A flexible copper braid inside a surge cartridge must be joined to a socket in the base. From the middle of the rail's face and the cartridge's centre plane, the socket takes a blade 7 x 0.8 mm, lying flat 17.5 mm up, with its tip 5 mm forward. The braid's compacted end, 3 x 1.2 mm, is resistance-welded over 4 mm of length, 5.5 mm to the right of the centre plane. It lies on the rear face of its weld land and leaves downwards and to the rear, 30° from vertical, over the land's end, whose mid-thickness is 18.4 mm forward and 8.5 mm up. Electrodes must reach both sides of the weld. The side wall is 7.8 mm to the right, and a plastic web on the centre plane can hold the part. Surges reach 20 kA, about 5,000 A²s. Production needs 150,000 a year.

The braid should leave its weld without a kink, so the weld land has to point along it. I start from the blade, run it flat to 21 mm forward, turn it down, and then slant the last 5.2 mm by 30° to the rear.

There the strip grows a lug to the right, out to 7.45 mm from the centre plane. The part beyond the blade's own width is about 4 x 4.2 mm, open on both faces to the welding electrodes. The rest of the strip stays on the centre plane, where the web can grip it along the leg and the knee.

It is 0.8 mm copper throughout, from a progressive die with two bends of 1 mm inside radius, then tinned. The lug is the narrowest section, 4.2 x 0.8 = 3.4 mm², and a 20 kA surge warms it by about 2 K. Chamfers of 1 mm on the tip's corners lead its width into the base. They don't thin the tip: the socket's flared jaws take the square 0.8 mm edge.

The model, in build123d:

```python
"""Plug blade."""

from build123d import *

DRAFT = 0.55
BLADE_Z, BLADE_W, BLADE_TIP, TIP_CHAMFER, COPPER_T, COPPER_R = 17.5, 7, -5, 1, 0.8, 1
KNEE_Y, LUG_X, LUG_Z, LUG_H = -21, 7.45, 13.4, 4.2
KNEE_PATH = [(BLADE_TIP, BLADE_Z), (KNEE_Y, BLADE_Z), (KNEE_Y, LUG_Z - LUG_H / 2)]
SLANT_Z, SLANT, SLANT_L = 13, 30, LUG_H + 1
LUG_END = Pos(KNEE_Y, SLANT_Z) * Rot(0, 0, SLANT - 90) * Pos(SLANT_L, 0)  # seen from the side, with x along the braid
BLADE_PATH = KNEE_PATH[:2] + [(KNEE_Y, SLANT_Z), LUG_END.position]


def drafted(sketch, amount, mode=Mode.ADD, taper=DRAFT):
    """Extrudes a sketch with draft in the part that is being built."""
    prisms = []
    for face in sketch.faces():
        root = Plane(face.center(), z_dir=face.normal_at() * amount)
        with BuildPart() as p:
            extrude(face, amount)
            if taper:
                draft(p.faces().filter_by(root, reverse=True), root, taper)
        prisms.append(p.part)
    add(prisms, mode=mode)


def blocks(plane, places, w, h, amount, mode=Mode.ADD, taper=DRAFT):
    """Drafted rectangular ribs or pockets in the part that is being built."""
    with BuildSketch(plane) as s:
        with Locations(*places):
            Rectangle(w, h)
    drafted(s.sketch, amount, mode, taper)


def bent(path, t, r):
    """Section of a strip of thickness t along a centre line, with inside radius r."""
    with BuildSketch() as s:
        with BuildLine():
            FilletPolyline(*path, radius=r + t / 2)
        trace(line_width=t)
    return s.sketch


with BuildPart() as p:
    extrude(Plane.YZ * bent(BLADE_PATH, COPPER_T, COPPER_R), BLADE_W / 2, both=True)
    blocks(Plane.YZ, [LUG_END * Pos(-LUG_H / 2, 0)], LUG_H, COPPER_T, LUG_X, taper=0)
    chamfer(p.edges().filter_by(Axis.Z).group_by(Axis.Y)[-1], TIP_CHAMFER)

result = p.part
```
